At the front of a thin steel rod in a resin gun, a small part presses on the hardener's piston.

Datum: the rod's front shoulder, 7.9 mm across.
- Ahead of the shoulder the rod has an M6 stub, 6.5 mm long; its last 1.6 mm next to the shoulder is a groove.
- The pushing face must lie 12 mm ahead of the shoulder, level with a second pusher beside it.
- The piston runs in a bore of 14 mm, or 19.7 mm in other cartridges. The part follows it for 190 mm and must come out again without catching.
- Pulled fully back, the shoulder stops 0.4 mm ahead of a plate with an 8.4 mm hole.
- The piston pushes back with 250 N.

It may meet hardener and damp, and must not unscrew in use. 50,000 a year.

This is a small round part with one thread, so I turn it from free-cutting steel, 11SMnPb30, and zinc-plate it.

It is a plain cap 12 mm in diameter and 12 mm long. That leaves 1 mm all round in the 14 mm bore, and 0.7 mm chamfers at both ends keep it from catching on the way in and out. Inside its chamfer the face has 88 mm², so 250 N presses on the piston with 2.8 MPa.

The thread is blind, which keeps the pushing face whole. It is tapped 8 mm deep for the 6.5 mm stub, in a 5 mm hole drilled to 9.6 mm so that the tap has room. The cap therefore seats on the rod's shoulder before the stub reaches the bottom, and its length alone sets the pushing face. A small countersink clears the first thread. Threadlocker keeps it from unscrewing.

CAD program (CadQuery, mm):

```python
"""Small pusher. A blind cap, tapped from its open end at z = 0."""

from math import radians, tan
import cadquery as cq

DRILL_POINT = 1 / tan(radians(59))
TIP_CHAMFER, BREAK = 0.7, 0.3
CAP_D = 12
CAP_L = 12
CAP_THREAD = 6
CAP_TAP = 8
CAP_DRILL = 5
CAP_DRILL_DEPTH = 9.6


def drilled(d, depth):
    """What a drill takes out, from z = 0 downward."""
    return (
        cq.Workplane("XZ")
        .polyline([(0, 0), (d / 2, 0), (d / 2, -depth), (0, -depth - d / 2 * DRILL_POINT)])
        .close()
        .revolve(360, (0, 0), (0, 1))
    )


result = (
    cq.Workplane("XY")
    .circle(CAP_D / 2)
    .extrude(-CAP_L)
    .edges("%CIRCLE")
    .chamfer(TIP_CHAMFER)
    .cut(drilled(CAP_DRILL, CAP_DRILL_DEPTH))
    .faces(">Z")
    .workplane(origin=(0, 0, 0))
    .cskHole(CAP_THREAD, CAP_THREAD + 2 * BREAK, 90, CAP_TAP)
)
```
